This part carries a tilting camera under the nose. Coordinates: x left, y aft, z up; the tilt axis runs along x at y −68, z 14.

The camera housing is 31 wide, with 5.6 mm journals that stick out 2.4 on each side. Its rear corners sweep a radius of 9, and its front must swing freely from level to straight down. Through the left journal comes the tilt motor's 2 mm shaft, with two flats 1.5 apart between x 18.3 and 20.4. The motor sits in the housing, so this shaft has to be held still against 12 mN m. Through the right journal come thin leads, which turn up and leave at (−19.9, −66).

A plate closes the part from above at z 23.5, holds the journals down, and has fixing points at (±17.9, −58). Camera and mount together weigh about 10 g, and a hard landing multiplies that by four. We build 60,000 a year; the camera is dropped in from above.

Since the camera comes in from above, both journals lie in slots open at the top, 5.9 mm wide for the 5.6 mm journals. Nothing has to be threaded or sprung apart.

The body is two hollow, rounded pods joined by a bridge behind the camera. They stand 31.6 mm apart, which leaves 0.3 mm on each side of the housing. The bridge's inner face is 10.7 mm behind the axis, clear of the 9 mm sweep, and front and underside are open for the tilt.

In the left pod a rib with a 1.5 mm slot takes the shaft's flats. 12 mN m over a lever of 0.88 mm is 14 N, about 16 MPa on average over the faces that bear. The pressure rises to twice that, 32 MPa, at the flats' edges, still under the 40 MPa or so at which ABS yields. The right pod leaves room for the leads.

At 10 g the forces are small, so I use black ABS, injection moulded, with 1.1 mm walls round the pods and a bridge 1.8 mm thick at its top, drafted 1° outside and 0.6° toward the camera, and a boss in each pod for the plate's screw.

CAD program (CadQuery, mm):

```python
"""Yoke. Two rounded pods on a bridge; the camera's trunnions lie in their inner walls, and the left one keys the tilt shaft."""

import math
import cadquery as cq

WALL = 1.1
DRAFT = 1.0
FAR = 130  # reach of cutting bodies
SCREW_PILOT, SCREW_BOSS = 1.1, 3.2
TILT_AT = (0, -68, 14)
TRUNNION, TRUNNION_PLAY = (5.6, 3.4, 2.4), 0.3  # diameter, bore, length
YOKE_GAP, YOKE_R, YOKE_Y, YOKE_Z = 15.8, 8.5, -64, (9.3, 23.5)
YOKE_SCREW = (17.9, -58)
KEY_X = 19
KEY_FLATS = 1.5


def slab(x0, x1, y0, y1, z0, z1, draft=0, at=None):
    """A drafted block that narrows from z0 up to z1. The outline holds at z0, or at the height given."""
    grow = 0 if at is None else math.tan(math.radians(draft)) * (at - z0)
    return (
        cq.Workplane("XY", origin=((x0 + x1) / 2, (y0 + y1) / 2, z0))
        .rect(x1 - x0 + 2 * grow, y1 - y0 + 2 * grow)
        .extrude(z1 - z0, taper=draft)
    )


def post(x, y, z0, z1, d, draft=0.8):
    """A drafted boss from its root z0 to its tip z1, or a cored hole from its mouth to its floor; d holds at z1."""
    height = abs(z1 - z0)
    root = d / 2 + height * math.tan(math.radians(draft))
    up = cq.Vector(0, 0, math.copysign(1, z1 - z0))
    return cq.Workplane(obj=cq.Solid.makeCone(root, d / 2, height, cq.Vector(x, y, z0), up))


def yoke_body(wall=0):
    z0, z1 = YOKE_Z
    top = z1 + (1 if wall else 0)
    return (
        cq.Workplane("XY", origin=(0, YOKE_Y, top))
        .slot2D(2 * (YOKE_GAP + YOKE_R - wall), 2 * (YOKE_R - wall))
        .extrude(-(top - z0 - wall), taper=DRAFT)
        .faces("<Z")
        .edges()
        .fillet(3 - wall)
    )


def axle_slot(width, x0, x1):
    _, y, z = TILT_AT
    r = width / 2
    return (
        cq.Workplane("YZ", origin=(x0, 0, 0))
        .moveTo(y - r, z)
        .threePointArc((y, z - r), (y + r, z))
        .lineTo(y + r + 0.2, 26)
        .lineTo(y - r - 0.2, 26)
        .close()
        .extrude(x1 - x0)
    )


_, y, z = TILT_AT
z0, z1 = YOKE_Z
inside = yoke_body(WALL / 2)

gap = slab(-YOKE_GAP, YOKE_GAP, -FAR, YOKE_Y + YOKE_R - 1.8, 5, 26, 0.6, at=z1)
room = yoke_body(WALL).cut(slab(-YOKE_GAP - WALL, YOKE_GAP + WALL, -FAR, 0, 5, 26, 0.6, at=z1))
part = yoke_body().cut(gap).cut(room)

# Trunnion slots, the key for the shaft's flats, screw bosses
slot = axle_slot(TRUNNION[0] + TRUNNION_PLAY, YOKE_GAP - 1, YOKE_GAP + WALL + 1.1)
part = part.cut(slot).cut(slot.mirror("YZ"))

key = slab(KEY_X - 0.5, KEY_X + 0.9, y - 5, y + 3.2, z0, z + 2.5, 0.6).intersect(inside)
part = part.union(key)
part = part.cut(slab(KEY_X - 1, KEY_X + 1.8, y - KEY_FLATS / 2, y + KEY_FLATS / 2, z - 1.2, z + 3))

boss = post(*YOKE_SCREW, z0, z1, SCREW_BOSS).intersect(inside)
part = part.union(boss).union(boss.mirror("YZ"))

pilot = post(*YOKE_SCREW, z1 + 1, z1 - 5, SCREW_PILOT - 0.08)
part = part.cut(pilot).cut(pilot.mirror("YZ"))

result = part
```
